A hollow reducer in a robot's wrist has to be driven from a shaft beside it, while a 50 mm guard tube for the gun's leads passes through the middle. Measure backward from the shoulder of the reducer's input. A spigot 60 mm across and 4 mm long stands behind it, and the shoulder has eight M4 threads on a 72 mm circle. The driving pinion has 19 teeth of module 2, 20° pressure angle, 64 mm from the axis, with its faces at 0 and 16 mm. A ball bearing, 60 x 78 x 10 mm, lies from 24 to 34 mm and steadies the far end. The drive brings 45 N m at peak and 1,173 rpm; 300 are needed yearly.

Everything here is a ring round the guard tube. The centre distance gives 64 × 2 / 2 − 19 = 45 teeth, 16 mm wide like the pinion's. The 53 mm bore clears the turning tube by 1.5 mm all round.

A 60 mm recess, 4.5 mm deep, centres the gear on the reducer's spigot. Were it no deeper than the spigot's 4 mm, a spigot a hair over size would bottom and keep the gear off the shoulder; the extra 0.5 mm lets the shoulder seat first. Eight M4 screws go in from behind. At 4 kN each and 0.12 friction they hold 8 × 4,000 × 0.12 × 0.036 = 138 N m, three times the peak. Their holes leave about 4 mm of metal below the tooth roots.

Behind the teeth the hub is 63 mm across, just inside the screw heads, and makes the bearing's shoulder. The 60 mm journal follows. I turn the blank from tube, hob and case-harden it in 16MnCr5, and grind bore and journal. A gear shop hones the flanks.

The part in build123d (millimetres):

```python
"""J6 centre gear. Its axis is z, which points forward; the shoulder of the reducer's input lies at z = 114."""

import math
from functools import cache
from typing import NamedTuple
from build123d import *

UP = (0, 0, 1)
DOWN = (0, 0, -1)
CUT = Mode.SUBTRACT


def polar(radius, angle):
    return radius * math.cos(math.radians(angle)), radius * math.sin(math.radians(angle))


def on(plane, spots, z=0):
    return [plane.from_local_coords((u, v, z)) for u, v in spots]


def spaced(count, first=None):
    """Angles at even steps, by default astride the x axis."""
    return tuple((180 / count if first is None else first) + 360 * k / count for k in range(count))


def around(plane, circle, angles, z=0):
    return on(plane, [polar(circle / 2, a) for a in angles], z)


def block(x0, x1, y0, y1, z0, z1):
    return Solid.make_box(x1 - x0, y1 - y0, z1 - z0, Plane((x0, y0, z0)))


def spun(profile, plane=Plane.XY):
    """The solid that a profile of (radius, z) gives about the plane's normal."""
    return Solid.revolve(Face(Wire.make_polygon([(r, 0, z) for r, z in profile])), 360, Axis.Z).moved(plane.location)


PITCH = {3: 0.5, 4: 0.7, 5: 0.8, 6: 1, 8: 1.25, 10: 1.5, 12: 1.75, 16: 2, 24: 3}
CLEAR = {3: 3.4, 4: 4.5, 5: 5.5, 6: 6.6, 8: 9, 10: 11, 12: 13.5, 16: 17.5}
POINT = 0.3  # height of a drill's point, in diameters


class Holes(NamedTuple):
    """Like holes with their mouths at `at`, facing `out`. depth: of the thread or the full diameter."""

    at: list
    out: tuple
    d: float
    depth: float
    kind: str = "drill"  # or tap, ream
    through: bool = False
    fine: float = 0  # a fine thread's pitch

    @property
    def pitch(self):
        return self.fine or PITCH[self.d]

    @property
    def drill(self):
        return round(self.d - self.pitch + 0.01, 1) if self.kind == "tap" else self.d - 0.2 if self.kind == "ream" else self.d

    @property
    def drilled(self):
        return self.depth + (0 if self.through else 3 * self.pitch if self.kind == "tap" else 0.5 if self.kind == "ream" else 0)

    def tools(self):
        profile = [(0, 1), (self.d / 2, 1), (self.d / 2, -self.depth)]
        if self.drilled > self.depth:
            profile += [(self.drill / 2, -self.depth), (self.drill / 2, -self.drilled)]
        tool = spun([*profile, (0, -self.drilled - (0 if self.through else POINT * self.drill))])
        return [tool.moved(Plane(p, z_dir=self.out).location) for p in self.at]


def tools(features):
    return [tool for feature in features for tool in feature.tools()]


class Round(NamedTuple):
    """A turned piece from z = start on: (diameter, where it ends) for each step outside and in the bore, and (diameter, from, to) for each groove."""

    start: float
    outside: list
    bore: list = ()
    edge: float = 0.5
    grooves: list = ()
    recesses: list = ()  # grooves in the bore

    def groove_tools(self):
        return [spun([(d / 2, z0), (edge, z0), (edge, z1), (d / 2, z1)]) for rows, edge in ((self.grooves, 300), (self.recesses, 1)) for d, z0, z1 in rows]

    def profile(self):
        """(radius, z) round the half section, with every outside corner chamfered."""

        def stairs(steps):
            ends = [self.start, *(z for _, z in steps)]
            return [(d / 2, z) for k, (d, _) in enumerate(steps) for z in ends[k : k + 2]]

        sharp = stairs(self.outside) + stairs(self.bore or [(0, self.outside[-1][1])])[::-1]
        broken = []
        for before, corner, after in zip(sharp[-1:] + sharp, sharp, sharp[1:] + sharp[:1]):
            a, b = Vector(before) - Vector(corner), Vector(after) - Vector(corner)
            size = min(self.edge, a.length / 2.5, b.length / 2.5)
            if corner[0] and a.cross(b).Z < 0 and size > 0.15:
                broken += [(round(p.X, 3), round(p.Y, 3)) for p in (Vector(corner) + way.normalized() * size for way in (a, b))]
            else:
                broken.append(corner)
        return broken


def half_section(profile):
    with BuildSketch(Plane.XZ) as sketch:
        Polygon(*profile, align=None)
    return sketch.sketch


MODULE = 2
J6_GEAR_TEETH = 45
GEAR_FLOOR = 90
J6_BEARING = (60, 78, 10)
J6_BEARING_X = 80
PRESSURE_ANGLE, THINNING = math.radians(20), 0.03  # honing thins each tooth by this share of the module


def flank(module, teeth):
    """(radius, half the tooth's angle) from the root to the tip."""
    pitch, involute = module * teeth / 2, lambda a: math.tan(a) - a
    base, root = pitch * math.cos(PRESSURE_ANGLE), pitch - 1.25 * module
    start, tip = max(base, root), pitch + module
    half = lambda r: math.degrees((math.pi / 2 - THINNING) / teeth + involute(PRESSURE_ANGLE) - involute(math.acos(base / r)))
    return [*([(root, half(base))] if root < base else []), *((r, half(r)) for r in (start + (tip - start) * f for f in (0, 0.15, 0.4, 0.7, 1)))]


def gear_outline(module, teeth):
    """Involute teeth, the first centred on x."""
    side, edges = flank(module, teeth), []
    for angle in spaced(teeth, 0):
        rising, falling = ([Vector(polar(r, angle + way * a)) for r, a in side] for way in (-1, 1))
        for points in (rising, falling):
            edges += [Edge.make_spline(points[-5:]), *([Edge.make_line(*points[:2])] if len(side) > 5 else [])]
        gap = [polar(side[0][0], angle + a) for a in (180 / teeth, 360 / teeth - side[0][1])]
        edges += [Edge.make_three_point_arc(rising[-1], polar(side[-1][0], angle), falling[-1]), Edge.make_three_point_arc(falling[0], *gap)]
    return Wire(edges)


class Gear(NamedTuple):
    """A spur gear: its turned blank, and (width, depth from the axis) of its keyway."""

    module: float
    teeth: int
    blank: Round
    keyway: tuple = ()

    @property
    def faces(self):
        """Where the teeth start and end."""
        k = self.blank.outside.index(max(self.blank.outside))
        return self.blank.outside[k - 1][1] if k else self.blank.start, self.blank.outside[k][1]


def keyway(width, reach, z0=-400, z1=400):
    return block(0, reach, -width / 2, width / 2, z0, z1)


def spur_gear(gear, holes=()):
    under = gear.module * (gear.teeth - 3)
    with BuildPart() as wheel:
        revolve(half_section(list(dict.fromkeys((min(r, under / 2), z) for r, z in gear.blank.profile()))))
        if gear.keyway:
            add(keyway(*gear.keyway), mode=CUT)
        if holes or gear.blank.recesses:
            add(tools(holes) + gear.blank.groove_tools(), mode=CUT)
        z0, z1 = gear.faces
        extrude(Pos(0, 0, z0) * Face(gear_outline(gear.module, gear.teeth), [Wire.make_circle(under / 2 - 0.5)]), z1 - z0, dir=UP)
    return wheel.part


J6_GEAR_CIRCLE = 72
J6_GEAR = Gear(MODULE, J6_GEAR_TEETH, Round(J6_BEARING_X, [(J6_BEARING[0] + 0.01, GEAR_FLOOR), (63, 98), (MODULE * (J6_GEAR_TEETH + 2), 114)], [(53, 109.5), (60, 114)]))  # the recess is 0.5 deeper than the reducer's spigot is long
J6_GEAR_HOLES = Holes(around(Plane.XY, J6_GEAR_CIRCLE, spaced(8), J6_GEAR.faces[0]), DOWN, CLEAR[4], 17, through=True)


@cache
def make_j6_centre_gear():
    return spur_gear(J6_GEAR, [J6_GEAR_HOLES])


result = make_j6_centre_gear()
```
